A servo's metal case, 40.5 × 20.2 mm, is open at the bottom and needs a lid no deeper than 7 mm, 50,000 a year. From the case's lower rim and middle, a 17 mm motor 10.2 mm to one side ends in a 16.4 mm cap at −1.9 mm, with its tags down to −3.4 mm, and must not be clamped; a 16.5 × 18.2 mm circuit board 7.55 mm to the other side has its underside at +0.8 mm, loose in a 16.8 × 18.5 mm recess that opens downward, and the lid must keep it there, with a rest 2.2 mm beneath it for a 4.5 mm square foam pad. Four 2 mm screws with 3.8 × 1.66 mm heads, 35.8 × 15.5 mm apart, pass through without standing out, and a rubber grommet with a 6.0 × 3.1 mm neck leaves the board's end at −1.4 mm.

The lid has to locate itself, trap the board and stay off the motor. It is moulded in PA6-GF30, 4.7 mm deep with 1.1 mm walls and floor, and parted at its rim. Upright faces would drag in the mould, so the floor ribs, screw columns and corner recesses have 1° of draft, which takes only 0.04 mm a side off the tops of the 2.2 mm high ribs.

Four round posts enter the corners of the board's recess with 0.1 mm of play. They centre the lid and end 0.15 mm under the board, so it is held without being bent. Two ribs stiffen the floor and carry the foam pad.

The screw heads sit in corner recesses 1.9 mm deep, which hide their 1.66 mm. The material over the two recesses beside the motor is relieved to 0.4 mm below its end, so the screws never press on it.

The grommet's notch is open at the rim and 2.8 mm deep, so closing the case squeezes the 3.1 mm neck by 0.3 mm.

The part in FreeCAD (millimetres):

```python
"""Bottom cover. Z runs up from its underside, so the case's lower rim lies at z = 4.7; the motor lies toward -X."""

import math
import FreeCAD as App
import Part
from FreeCAD import Vector

CASE_L = 40.5
CASE_W = 20.2
CASE_R = 0.6  # upright corners
EDGE_R = 0.3
COVER_BEVEL = 0.45  # the bottom cover leans in between its corner recesses
COVER_H = 4.7  # seam between bottom cover and middle case
WALL = 1.1  # moulded walls
RIB_T = 0.9
ROOT_R = 0.3  # inside corners of mouldings
BOSS_DRAFT = 1.0  # degrees, walls, ribs, columns, holes and recesses; the notch has twice as much
LEAD_IN = 0.3  # chamfer at seats and spigots
FIT, MOULDED_FIT = 0.05, 0.1  # play between machined faces, and where one is moulded
SCREW_X, SCREW_Y = 17.9, 7.75
CASE_SCREW_HOLE = 2.2
COLUMN_R = 2.0  # plastic round each screw
RECESS_R, RECESS_H = 2.25, 1.9
OUTPUT_X = (CASE_L - CASE_W) / 2
MIDDLE_X = OUTPUT_X - 11.2
MOTOR_X = MIDDLE_X - 9.15
DECK_Z = 20.8
MOTOR_L = 18.0
MOTOR_RELIEF_D, MOTOR_END_GAP = 16.7, 0.4  # the bottom cover stands clear of the motor's end cap
BOARD_L = 16.5
BOARD_W = 18.2
BOARD_R = 1.0
BOARD_X, BOARD_Z, BOARD_PLAY = 7.55, 5.5, 0.15
FOAM_L = 4.5
FOAM_X = 10.5
FOAM_Z = 3.3  # on two ribs of the floor, squeezed to 2.2 under the board
LEAD_Z = 3.3
NOTCH_H = 2 * (COVER_H - LEAD_Z)
GROMMET_NECK_W = 6.0
SCREW_PLACES = [(i * SCREW_X, j * SCREW_Y) for i in (-1, 1) for j in (-1, 1)]


def rectangle(center, length, width, radius=0):
    """A level rectangular wire about its center, with rounded corners if a radius is given."""
    a, b = length / 2 - radius, width / 2 - radius
    corners = [center + Vector(i * a, j * b, 0) for i, j in ((1, 1), (-1, 1), (-1, -1), (1, -1))]
    if not radius:
        return Part.makePolygon(corners + corners[:1])
    arcs = [Part.makeCircle(radius, c, Vector(0, 0, 1), 90 * k, 90 * k + 90) for k, c in enumerate(corners)]
    edges = []
    for k, arc in enumerate(arcs):
        following = arcs[(k + 1) % 4]
        edges += [arc, Part.makeLine(arc.Vertexes[-1].Point, following.Vertexes[0].Point)]
    return Part.Wire(edges)


def drafted_block(center, length, width, height, radius=0):
    """A block that narrows from its center's level on; a negative height runs down."""
    lean = abs(height) * math.tan(math.radians(BOSS_DRAFT))
    start = rectangle(center, length, width, radius)
    end = rectangle(center + Vector(0, 0, height), length - 2 * lean, width - 2 * lean, radius - lean if radius else 0)
    return Part.makeLoft([start, end], True, True)


def corner_blocks(z, radius, height):
    """A block in each corner of the case, rounded about its screw."""
    size = 4 * radius + 2
    reach = size / 2 - radius
    return [
        drafted_block(Vector(i * (SCREW_X + reach), j * (SCREW_Y + reach), z), size, size, height, radius)
        for i in (-1, 1)
        for j in (-1, 1)
    ]


def fillet_bottom(shape, z, radius):
    return shape.makeFillet(radius, [e for e in shape.Edges if abs(e.CenterOfMass.z - z) < 0.01])


def bottom_cover_outside():
    block = drafted_block(Vector(0, 0, COVER_H), CASE_L, CASE_W, -COVER_H, CASE_R)
    # The bevel's planes, carried on up to the seam
    draft = math.radians(BOSS_DRAFT)
    bevel_h = RECESS_H - 2 * FIT  # along the drafted wall
    slope = (COVER_BEVEL + bevel_h * math.sin(draft)) / (bevel_h * math.cos(draft))
    inset = COVER_H * math.tan(draft) + COVER_BEVEL
    outset = COVER_H * slope - inset
    bevel = Part.makeLoft(
        [
            rectangle(Vector(0, 0, 0), CASE_L - 2 * inset, CASE_W - 2 * inset),
            rectangle(Vector(0, 0, COVER_H), CASE_L + 2 * outset, CASE_W + 2 * outset),
        ],
        True,
        True,
    )
    return block.common(fillet_bottom(bevel, 0, EDGE_R))


posts = [(BOARD_X + i * (BOARD_L / 2 - BOARD_R), j * (BOARD_W / 2 - BOARD_R)) for i in (-1, 1) for j in (-1, 1)]

# The room's own corners vanish in the columns
room = drafted_block(Vector(0, 0, COVER_H), CASE_L - 2 * WALL, CASE_W - 2 * WALL, WALL - COVER_H)
room = fillet_bottom(room, WALL, ROOT_R)
ribs = [  # two ribs stiffen the floor and carry the foam pad
    drafted_block(Vector(FOAM_X + i * (FOAM_L / 2 - RIB_T), 0, WALL), RIB_T, CASE_W, FOAM_Z - WALL)
    for i in (-1, 1)
]
room = room.cut(ribs + corner_blocks(0, RECESS_R + RIB_T, RECESS_H + RIB_T))
cap = DECK_Z - MOTOR_L  # the two corner recesses beside the motor are relieved under its end cap
relief_r = MOTOR_RELIEF_D / 2
relief = Part.makeCylinder(relief_r, MOTOR_END_GAP - LEAD_IN, Vector(MOTOR_X, 0, cap - MOTOR_END_GAP))
relief_mouth = Part.makeCone(relief_r, relief_r + LEAD_IN, LEAD_IN, Vector(MOTOR_X, 0, cap - LEAD_IN))
room = room.fuse([relief, relief_mouth]).removeSplitter()
webs = [  # webs from two posts to their columns, without an undercut
    drafted_block(Vector(x + BOARD_R, y, WALL), 2 * BOARD_R, 2 * BOARD_R + WALL / 2, COVER_H - WALL)
    for x, y in posts
    if x > BOARD_X
]
room = room.cut(corner_blocks(RECESS_H, COLUMN_R + 2 * FIT, COVER_H - RECESS_H))
room = room.cut(webs).removeSplitter()

cover = bottom_cover_outside().cut(room)

# Four posts enter the corners of the board's recess: they locate the cover and trap the board
radius, top = BOARD_R + BOARD_PLAY - MOULDED_FIT, BOARD_Z - BOARD_PLAY
pieces = []
for x, y in posts:
    pieces.append(Part.makeCone(radius + FIT, radius, top - LEAD_IN - WALL, Vector(x, y, WALL)))
    pieces.append(Part.makeCone(radius, radius - LEAD_IN, LEAD_IN, Vector(x, y, top - LEAD_IN)))
cover = cover.fuse(pieces).removeSplitter()

# Recesses for the screw heads, cut after the posts, two of which would bulge into them
cover = cover.cut(corner_blocks(0, RECESS_R, RECESS_H))

hole_r = CASE_SCREW_HOLE / 2
holes = [
    Part.makeCone(hole_r + COVER_H * math.tan(math.radians(BOSS_DRAFT)), hole_r, COVER_H, Vector(x, y, 0))
    for x, y in SCREW_PLACES
]
cover = cover.cut(holes)

# notch for the grommet
notch_top = (GROMMET_NECK_W + MOULDED_FIT) / 2
notch_bottom = notch_top - NOTCH_H * math.tan(math.radians(2 * BOSS_DRAFT))
notch_x = CASE_L / 2 - 2 * WALL
notch = Part.Face(
    Part.makePolygon(
        [
            Vector(notch_x, -notch_bottom, COVER_H - NOTCH_H),
            Vector(notch_x, notch_bottom, COVER_H - NOTCH_H),
            Vector(notch_x, notch_top, COVER_H),
            Vector(notch_x, -notch_top, COVER_H),
            Vector(notch_x, -notch_bottom, COVER_H - NOTCH_H),
        ]
    )
).extrude(Vector(2 * WALL, 0, 0))
cover = cover.cut(notch).removeSplitter()

result = cover
Part.show(result)
```
